The loading station of a wet bench stands on steel legs of 50 mm square tube. Ahead of each front leg we need a short floor-level member, joined to the leg's front face. It holds a levelling foot and carries a cross tube.

Distances are from the leg's front face, heights from the floor. The foot's threaded sleeve is a 24 mm round bar, upright, with its axis at 50 mm. The cross tube, 50 mm square, meets the member's side with its centre at 215 mm and 55 mm up. A tray rim stands 257 mm out, and cladding starts at 80 mm. The foot pushes up with about 1.5 kN. Drips of acid are likely, and the finished frame is coated as one piece. We build 24 of these a year.

With the foot 50 mm from the leg, the weld there sees 1.5 kN × 50 mm = 75 N m. A 50 by 50 by 3 mm box tube has a section modulus of about 8,000 mm³, so the stress is under 10 MPa. The tube also matches the cross tube face to face and stays below the cladding.

It is S235, sawn square to 240 mm. That puts its end level with the cross tube's outer face, 17 mm short of the tray rim. Left open, that end would let acid run in and eat the bare inside, where the coat doesn't reach. So a 50 by 50 by 3 mm S235 plate, its corners rounded like the tube's, is welded all round over this end, which still leaves 14 mm to the rim.

A 24.2 mm hole passes through upper and lower wall at 50 mm. The foot's sleeve is welded in at both, so the thin wall needs no thread and the sleeve can't tilt. The lower wall also has a 5 mm vent at mid-length.

CAD program (CadQuery, mm):

```python
"""Station stub.

z runs outward from the leg's front face and +x points down; the origin lies on the tube's axis, 55 mm above the floor.
"""

import cadquery as cq

PLAY = 0.2
TUBE, TUBE_WALL, TUBE_R, VENT_D = 50, 3, 6, 5
FOOT_IN, FOOT_SLEEVE_D = 50, 24  # the foot's axis stands this far from the leg's front face
STUB_L = 240
END_PLATE_T = 3  # welded over the outer end, it keeps acid from the bare inside


def box_tube(length, w=TUBE, h=TUBE, wall=TUBE_WALL, r=TUBE_R):
    outer = cq.Workplane("XY").rect(w, h).extrude(length).edges("|Z").fillet(r)
    inner = (
        cq.Workplane("XY")
        .rect(w - 2 * wall, h - 2 * wall)
        .extrude(length)
        .edges("|Z")
        .fillet(r - wall)
    )
    return outer.cut(inner)


vent = cq.Workplane("YZ", origin=(TUBE / 2, 0, STUB_L / 2)).circle(VENT_D / 2).extrude(-TUBE_WALL)
foot = (
    cq.Workplane("YZ", origin=(TUBE / 2, 0, FOOT_IN))
    .circle((FOOT_SLEEVE_D + PLAY) / 2)
    .extrude(-TUBE)
)

# end plate
end_plate = (
    cq.Workplane("XY", origin=(0, 0, STUB_L))
    .rect(TUBE, TUBE)
    .extrude(END_PLATE_T)
    .edges("|Z")
    .fillet(TUBE_R)
)

result = box_tube(STUB_L).cut(vent).cut(foot).union(end_plate)
```
